Under a sealed aluminium housing hangs a turret on a fixed spindle, and this piece holds the spindle in the housing's 6.35 mm floor plate. The plate's underside is the datum. The spindle's 68 mm flange, 8 mm thick, bolts up against it with four M6 x 20 screws on a 52 mm circle. Its pilot, 35.9 mm in diameter, rises 20 mm and carries an O-ring 6 mm up. The inside of the housing is 108 mm square. Worst case, the turret pulls down with 460 N and tilts the spindle with 54 N m. Sewage stands outside and electronics inside, so nothing may leak. One per machine, 100 a year.

Threads in the floor plate itself would pierce it and could leak. The turret turns, so the tilt can point straight at one screw, 26 mm from the middle. That screw sees 54 / (2 x 0.026) plus a quarter of 460 N, about 1150 N, which is easy for an M6. To let the threads end blind, a thick round boss is welded into the plate. Its 74 mm spigot is as long as the plate is thick and ends flush below, and a 78 mm shoulder rests on the plate's top and sets the height.

It is round throughout, so it is turned from 6061 bar. Above the shoulder it narrows to 64 mm, and it is 20 mm high in all, the full length of the pilot. Four M6 threads end blind at 16 mm, with 4 mm of metal above them, so no screw opens a path inside. The 36 mm bore has a 20 degree lead-in that eases the O-ring past its edge. Bore and threads are finished after welding, which would otherwise distort them.

The part in CadQuery (millimetres):

```python
"""Spindle boss."""

import math
import cadquery as cq


def polar(length, degrees):
    return length * math.cos(math.radians(degrees)), length * math.sin(math.radians(degrees))


THICK = 6.35
LEAD_IN = 0.5  # chamfer of the spigot's lower edge
PILOT_D = 36
BOSS_D, BOSS_SPIGOT, BOSS_TOP_D, BOSS_H, BOSS_THREAD = 78, 74, 64, 20, 16  # welded into the body's floor; the flange's screws end blind in it
FLANGE_SCREWS = [polar(26, 45 + 90 * k) for k in range(4)]

BOSS = [(PILOT_D / 2 + 0.55, 0), (BOSS_SPIGOT / 2 - LEAD_IN, 0), (BOSS_SPIGOT / 2, LEAD_IN), (BOSS_SPIGOT / 2, THICK), (BOSS_D / 2, THICK), (BOSS_D / 2, THICK + 3),
        (BOSS_TOP_D / 2, THICK + 3), (BOSS_TOP_D / 2, BOSS_H), (PILOT_D / 2, BOSS_H), (PILOT_D / 2, 1.5)]  # the O-ring's lead-in is 20 degrees, ISO 3601-2

screws = cq.Workplane("XY").pushPoints(FLANGE_SCREWS).circle(6 / 2).extrude(BOSS_THREAD)

result = (
    cq.Workplane("XZ")
    .polyline(BOSS)
    .close()
    .revolve(360, (0, 0, 0), (0, 1, 0))
    .cut(screws)
)
```
